This is the lower fuselage of a 550 g folding quadcopter, used outdoors at 0 to 38 °C; 50,000 are needed a year. Places are x from the centreline, y aft from the nose datum and z above the table, in mm. A battery 38.6 wide slides in from the tail to y 61.5, with its underside at z 10.2, and needs cooling air below; a deck rests above at z 35.8, held at x ±16.5, y 43.2 and, 1.8 mm lower, at x ±28.7, y 168.8, and a belly cover meets the floor at z 8.9. Two vertical 4 mm hinge pins at x ±34, y 157.8 reach up to z 22.7 and push sideways with 32 N, over arm roots that need the space below z 19. Folded rotors at x ±35.8, y 36.5 reach z 30.7 and must pass underneath, while a camera gimbal swings in the nose, open ahead and below, as far back as y 38.7. The gimbal's guard snaps behind ribs at x ±23, y 13.2. The front arms' hinges stand on the deck at x ±31, y 42, in pockets open to the sides. The belly cover is screwed on at x ±16, y 54, z 8.9, at x ±17, y 145, z 5.1 and at x ±28.7, y 168.8, z 19. A flow camera looks down through the floor at x 0, y 47 and is screwed on at x ±8.6, z 15, and the rear motors' leads come up at x ±24.7, y 167.4.

The part joins many places in one piece, so I mould it in ABS with 1.3 mm walls. The mould opens vertically: the nose leans in by 7° and the tail's sides by 1°, and a slide forms the sunk panel on each cheek.

A ledge at z 31 lets the folded rotors under with 0.3 mm to spare. Behind it, hollow blocks start at z 19 and hold the hinge pins in 4.15 mm bores inside thick bosses.

Two rails leave the battery 0.3 mm a side, and two ribs stop it at y 61.5. Ribs at y 70, 105 and 140 stiffen the long side walls. Nine slots, 26 × 3 mm, let air through the floor.

A 1.6 mm bulkhead closes the space behind the gimbal and ties in the two front towers for the deck's screws. Bosses take 2 mm thread-forming screws, so no inserts are needed.

The part in CadQuery (millimetres):

```python
"""Main body."""

import math
import cadquery as cq


def rect(x0, x1, y0, y1, r=0):
    return [(x0, y0, r), (x1, y0, r), (x1, y1, r), (x0, y1, r)]


SIDES = (1, -1)
WALL = 1.3
CORNER_R, RAIL_R, TIGHT_R = 0.6, 0.4, 0.3  # inside corners of mouldings, beside the battery's rails, and where another piece passes closely
PILOT = 1.6
HEAD_ROOM = 4.2
BOSS = 4.2
FLOOR = 8.9
BLOCK = 19
LEDGE = 31
BROW = 32
DECK = 37
SEAM = 40.5
DECK_UNDER = DECK - 1.2
NOSE = (26.4, 0.6, 13)
TEMPLE = (38.2, 36, 40)
SHOULDER = (44.1, 61, 16)
FLANK = 23.2
TAIL = 173.3
HEAD = [NOSE, TEMPLE, SHOULDER, (21.5, 105.3, 0)]
HEAD_LEAN = 7
BULKHEAD, DECK_BEAM, TUNNEL_RIBS, LEDGE_RIBS = 38.7, 27, (70, 105, 140), ((42, 38), (72, 36.8))
HINGE_BLOCK = [(18, 146, 0), (43.2, 149, 6), (43.2, 164.2, 9), (30.1, TAIL, 4), (18, TAIL, 0)]
POCKET = [(52, 13.6, 0), (20.5, 38.6, 9), (20.5, 50, 4), (23.4, 57, 4), (23.4, 98.5, 0), (52, 98.5, 0)]
CHIN = [(-6, 50, 0), (112, 50, 0), (112, LEDGE, 0), (26.4, LEDGE, 7), (24.2, 11, 10), (21.8, 6, 0), (-6, 6, 0)]
BAY = [(-9, BROW, 0), (5.4, BROW, 0.6), (7.6, 15.5, 12), (18.6, 11, 1), (19.4, -2, 0), (-9, -2, 0)]
CHEEK_PANEL, PANEL_DEPTH = [(8.7, 32.3, 1), (25.2, 34, 0.6), (24.6, 14.5, 0.6), (10.8, 17, 8)], 0.35
DECK_SCREW, BLOCK_SCREW, BELLY_SCREW, KEEL_SCREW, KEEL = (16.5, 43.2), (28.7, 168.8), (16, 54), (17, 145), 5.1
REAR_HINGE = (34, 157.8)
PIN_D = 4
CLIP_D = 7
CLIP_T = 0.6
CATCH_X = 23
CATCH_Y = 13.2
CATCH_Z = (24.5, 28.5)
CATCH_RELIEF = 24.9
FLOW, FLOW_Z, FLOW_SCREW = (0, 47), 15, (8.6, 47)
LEAD_SLOT = rect(23.2, 26.2, 163.4, 171.4, 1.2)
PACK_HALF = 19.3
PACK_FRONT = 61.5
PACK_Z = FLOOR + WALL
PACK_H = 25.3
RAIL_X = PACK_HALF + 0.3
PACK_MID = PACK_Z + PACK_H / 2


def both(half):
    """A symmetric outline from its left half."""
    return [*half, *((-x, y, r) for x, y, r in reversed(half))]


def flip(corners, side):
    return [(side * x, y, r) for x, y, r in corners]


def pairs(*places):
    return [(side * x, y) for x, y in places for side in SIDES]


def tan(angle):
    return math.tan(math.radians(angle))


def outline(corners, z=0, grow=0):
    """A closed wire at height z through rounded corners, offset outward by grow."""
    points = [cq.Vector(x, y, z) for x, y, _ in corners]
    turn = math.copysign(1, sum(a.cross(b).z for a, b in zip(points, points[1:] + points[:1])))
    bends = []
    for k, (p, (_, _, r)) in enumerate(zip(points, corners)):
        u, v = (p - points[k - 1]).normalized(), (points[(k + 1) % len(points)] - p).normalized()
        p = p + cq.Vector(u.y + v.y, -u.x - v.x, 0) * (turn * grow / (1 + u.dot(v)))
        if not r:
            bends.append((p, p, p, 0))
            continue
        half = math.acos(u.dot(v)) / 2
        r = max(r + grow * math.copysign(1, turn * u.cross(v).z), 0.2)
        bends.append((p - u * (r * math.tan(half)), p + (v - u).normalized() * (r / math.cos(half) - r), p + v * (r * math.tan(half)), r))
    edges = []
    for (a, middle, b, r), following in zip(bends, bends[1:] + bends[:1]):
        if r:
            edges.append(cq.Edge.makeThreePointArc(a, middle, b))
        edges.append(cq.Edge.makeLine(b, following[0]))
    return cq.Wire.assembleEdges(edges)


def prism(corners, start, end, draft=1, grow=0):
    """An outline drawn from start to end, narrowing by the draft."""
    wires = [outline(corners, start, grow), outline(corners, end, grow - abs(end - start) * tan(draft))]
    return cq.Workplane(obj=cq.Solid.makeLoft(wires, True))


def group(tools):
    """Several pieces on one stack."""
    return cq.Workplane("XY").newObject([piece for tool in tools for piece in tool.vals()])


def twins(corners, start, end, draft=1, grow=0):
    """A prism on either side of the body."""
    return group([prism(flip(corners, side), start, end, draft, grow) for side in SIDES])


def across(corners, grow=0, half=70):
    """A side view (y, z) drawn right across the body."""
    return cq.Workplane(obj=prism(corners, -half, half, 0, grow).val().moved(cq.Location(cq.Plane.named("YZ"))))


def turned(places, *levels):
    """Round solids through levels (height, diameter)."""
    section = [(0, levels[0][0]), *((d / 2, z) for z, d in levels), (0, levels[-1][0])]
    solid = (
        cq.Workplane("XZ")
        .polyline(section)
        .close()
        .revolve(360, (0, 0, 0), (0, 1, 0))
        .rotate((0, 0, 0), (0, 0, 1), 17)
        .val()
    )
    return cq.Workplane("XY").pushPoints(places).eachpoint(lambda place: solid.moved(place))


def bosses(places, d, tip, root, draft=1):
    """Round bosses, d across at the tip."""
    return turned(places, (tip, d), (root, d + 2 * abs(root - tip) * tan(draft)))


def bores(places, d, floor, mouth, draft=0):
    """Round holes, d across at the floor."""
    return turned(places, (floor, d), (mouth, d + 2 * abs(mouth - floor) * tan(draft)))


def pilots(places, floor, mouth):
    """Holes for thread-forming screws."""
    return bores(places, PILOT - 0.05, floor, mouth, 0.5)


def within(edges, x=(0, 200), y=(-200, 200), z=(-200, 200)):
    """The edges that lie between these limits, left and right alike; one number stands for a plane."""
    limits = [span if isinstance(span, tuple) else (span, span) for span in (x, y, z)]

    def fits(edge):
        points = [edge.positionAt(part) for part in (0, 0.25, 0.5, 0.75, 1)]
        return all(low - 0.01 < at < high + 0.01 for p in points for at, (low, high) in zip((abs(p.x), p.y, p.z), limits))
    return [edge for edge in edges if fits(edge)]


def into_face(face, edge, normal):
    """The direction from the middle of an edge into its face."""
    middle = edge.positionAt(0.5)
    inward = normal.cross(edge.tangentAt(0.5)).normalized()
    ahead, behind = (face.distance(cq.Vertex.makeVertex(*(middle + inward * step).toTuple())) for step in (0.01, -0.01))
    return inward if ahead < behind else inward * -1


def inside_corners(part, **limits):
    """The edges between these limits where two faces meet in a hollow angle."""
    normals, hollow = {}, []
    for face in part.faces().vals():
        for edge in within(face.Edges(), **limits):
            normal = face.normalAt(edge.positionAt(0.5)).normalized()
            key = hash(edge)
            if key in normals and normal.cross(normals[key]).Length > 0.4 and into_face(face, edge, normal).dot(normals[key]) > 0:
                hollow.append(edge)
            normals[key] = normal
    return hollow


def rounded(part, edges, radius=CORNER_R):
    return part.newObject(edges).fillet(radius).clean()


def blend(part, radius=CORNER_R, **limits):
    """Rounds the inside corners between these limits."""
    return rounded(part, inside_corners(part, **limits), radius)


def eased(room, radius=CORNER_R, **limits):
    """A room with its edges between these limits rounded; cut from a piece, it leaves round inside corners."""
    return room.newObject(within(room.edges().vals(), **limits)).fillet(radius)


def pin_seats(places, face):
    """Over a root: room for the hinge's clip, and the bore for the pin's journal with a lead-in."""
    room = face + CLIP_T + 0.3
    return turned(places, (face - 0.1, CLIP_D + 0.7), (room, CLIP_D + 0.6), (room, PIN_D + 0.8), (room + 0.4, PIN_D + 0.15), (face + 4, PIN_D + 0.15))


def head(wall=0):
    """The nose with its cheeks and hinge ledges."""
    top = SEAM + 4 * wall
    return prism(both(HEAD), top, 0, HEAD_LEAN, (top - SEAM) * tan(HEAD_LEAN) - wall).intersect(across(CHIN, -wall))


def fuselage(wall=0, front=21):
    sides = prism(rect(-FLANK - 0.2, FLANK + 0.2, front, 200), DECK + 4 * wall, FLOOR + wall, 1, -wall)
    return sides.intersect(prism(rect(-40, 40, 0, TAIL + 20 * wall), DECK + 8, 0, 0.5, 8 * tan(0.5)))


def hinge_block(side, wall=0):
    return prism(flip(HINGE_BLOCK, side), DECK + 4 * wall, BLOCK + wall, 1.5, -wall)


def bay_mouth():
    """The gimbal's bay is open below, as far back as the bulkhead."""
    return prism(rect(-21.2, 21.2, 10, BULKHEAD), FLOOR + 3, 0, -3, -0.1)


def rim_step():
    """Behind the pockets' front edge the rim drops to the deck."""
    return prism(both([(*POCKET[1][:2], 0), POCKET[0], (52, 200, 0)]), DECK, 50, -3)


def catch_relief(side):
    """Under the guard's catch its rib is cut back, clear of the gimbal's drum."""
    return prism(flip(rect(CATCH_X - 1.5, CATCH_RELIEF, CATCH_Y - 1.4, CATCH_Y + 0.3), side), CATCH_Z[0] - 0.3, 0, -3)


body = head().union(group([fuselage(), *(hinge_block(side) for side in SIDES)]))

# Round corners under the ledges and the hinge blocks, and all round the inside
body = blend(body, x=(22, 30), y=(0, 110))
body = rounded(body, inside_corners(body, y=(140, 150)) + inside_corners(body, z=BLOCK))
nose = head(WALL)
chin = [edge for edge in within(nose.edges().vals(), y=(20, 110), z=(0, LEDGE + WALL)) if abs(edge.positionAt(0.5).x) > 15]
body = body.cut(group([
    nose.newObject(chin).fillet(CORNER_R),
    eased(fuselage(WALL, 12), RAIL_R, z=FLOOR + WALL),
    *(eased(hinge_block(side, WALL), z=BLOCK + WALL) for side in SIDES),
]))

# Bulkhead behind the gimbal, with two towers for the deck's screws
floor = FLOOR + WALL
for half, top in ((22.4, DECK_BEAM - 0.5), (19.6, DECK_UNDER)):
    body = body.union(prism(rect(-half, half, BULKHEAD + 0.3, BULKHEAD + 1.9), FLOOR + 0.5, top, 0.6))
body = body.union(bosses(pairs(DECK_SCREW), 6.6, DECK_UNDER - 6, FLOOR + 0.5))
body = rounded(body, [edge for edge in inside_corners(body, x=(13, 20), y=(BULKHEAD + 1, BULKHEAD + 2)) if edge.Length() > 15], RAIL_R)
body = blend(body, TIGHT_R, x=(0, 22.2), y=(BULKHEAD, DECK_SCREW[1] + 4), z=(floor, DECK_BEAM - 0.5))

# A rail guides the pack from the mouth on, and a rib stops it short of its connector
body = body.union(twins(rect(RAIL_X, RAIL_X + 1, PACK_FRONT, TAIL - 2, 0.4), PACK_Z - 0.5, PACK_Z + 2.8, 0))
body = blend(body, RAIL_R, x=(RAIL_X, RAIL_X + 1), y=(PACK_FRONT, TAIL), z=floor)
body = body.union(twins(rect(11.3, 12.5, PACK_FRONT - 8.5, PACK_FRONT), PACK_MID, FLOOR + 0.5, -0.55))
body = blend(body, TIGHT_R, x=(11, 13), y=(PACK_FRONT - 9, PACK_FRONT + 1), z=floor)

# Ribs along the battery's tunnel, and on the ledges under the deck
body = body.union(group([twins(rect(RAIL_X + 0.5, 22.4, y - 0.6, y + 0.6), FLOOR + 0.5, LEDGE - 2, 0.5) for y in TUNNEL_RIBS]))
body = blend(body, TIGHT_R, x=(RAIL_X + 1.2, 22.2), y=(TUNNEL_RIBS[0] - 1, TUNNEL_RIBS[-1] + 1), z=(floor, LEDGE - 2))
for y, reach in LEDGE_RIBS:
    body = body.union(twins(rect(22.6, reach, y - 0.5, y + 0.5), LEDGE + 0.8, DECK_UNDER, 0.5))
    corners = inside_corners(body, y=(y - 1, y + 1), z=(LEDGE + WALL, DECK_UNDER))
    body = rounded(body, [edge for edge in corners if edge.BoundingBox().zmin < DECK_UNDER - 1], TIGHT_R)

# Ribs that catch the guard
for side in SIDES:
    rib = prism(flip(rect(CATCH_X, 40, CATCH_Y - 1.1, CATCH_Y), side), CATCH_Z[1] + 0.7, FLOOR, -0.5, -0.05)
    body = body.union(rib.intersect(head(WALL / 2)).cut(catch_relief(side)))
body = body.cut(group([across(BAY), bay_mouth(), rim_step()]))

# Sunk panel on each cheek
body = body.cut(across(CHEEK_PANEL).cut(prism(both(HEAD), SEAM, 0, HEAD_LEAN, -PANEL_DEPTH)))
body = body.cut(across([(TAIL - 1.4, PACK_Z + 0.05, 0), (TAIL + 1, PACK_Z + 0.05, 0), (TAIL + 1, PACK_Z - 1.15, 0)], half=21))
body = blend(body, TIGHT_R, x=(CATCH_RELIEF - 1, 29), y=(CATCH_Y - 2, CATCH_Y + 1), z=(12, CATCH_Z[1] + 1))

# Screw bosses and the rear pins' seats
body = (
    body.union(bosses(pairs(DECK_SCREW), BOSS, DECK_UNDER, DECK_UNDER - 6.5))
    .union(bosses(pairs(BELLY_SCREW), BOSS, FLOOR + 6.5, FLOOR + 0.5))
    .union(bosses(pairs(KEEL_SCREW), BOSS, KEEL, FLOOR + 0.5))
    .union(bosses(pairs(FLOW_SCREW), BOSS, FLOW_Z, FLOOR + 0.5))
    .union(bosses(pairs(BLOCK_SCREW), BOSS - 0.3, DECK - 3, BLOCK + 0.5, 0.7))
    .union(bosses(pairs(REAR_HINGE), 7, BLOCK + 3.5, BLOCK + 0.5))
    .union(bosses(pairs(REAR_HINGE), CLIP_D + 3.2, BLOCK + 2.2, BLOCK + 0.5))
)
feet = [
    *inside_corners(body, x=(5, 19), y=(44, 57), z=floor),
    *inside_corners(body, y=(140, 150), z=FLOOR),
    *inside_corners(body, x=(28, 40), y=(150, 164), z=BLOCK + WALL),
]
body = rounded(body, feet)
body = (
    body.cut(bores(pairs(DECK_SCREW), HEAD_ROOM, DECK_UNDER - 7.3, FLOOR - 1, 1))
    .cut(pilots(pairs(DECK_SCREW), DECK_UNDER - 5.5, DECK))
    .cut(pilots(pairs(BELLY_SCREW), FLOOR + 5.4, FLOOR - 1))
    .cut(pilots(pairs(KEEL_SCREW), KEEL + 5.3, KEEL - 1))
    .cut(pilots(pairs(FLOW_SCREW), FLOW_Z - 4.5, FLOW_Z + 1))
    .cut(pilots(pairs(BLOCK_SCREW), BLOCK + 7, BLOCK - 1))
    .cut(pilots(pairs(BLOCK_SCREW), BLOCK + 8.3, DECK))
    .cut(pin_seats(pairs(REAR_HINGE), BLOCK))
)

# Ways for the rear leads, the flow camera and cooling air
body = (
    body.cut(twins(LEAD_SLOT, BLOCK - 1, BLOCK + 2, 0))
    .cut(bores([FLOW], 9, FLOOR - 1, FLOOR + 2))
    .cut(group([prism(rect(-13, 13, y - 1.5, y + 1.5, 1.4), FLOOR - 1, FLOOR + 2, 0) for y in range(78, 160, 10)]))
)

result = body
```
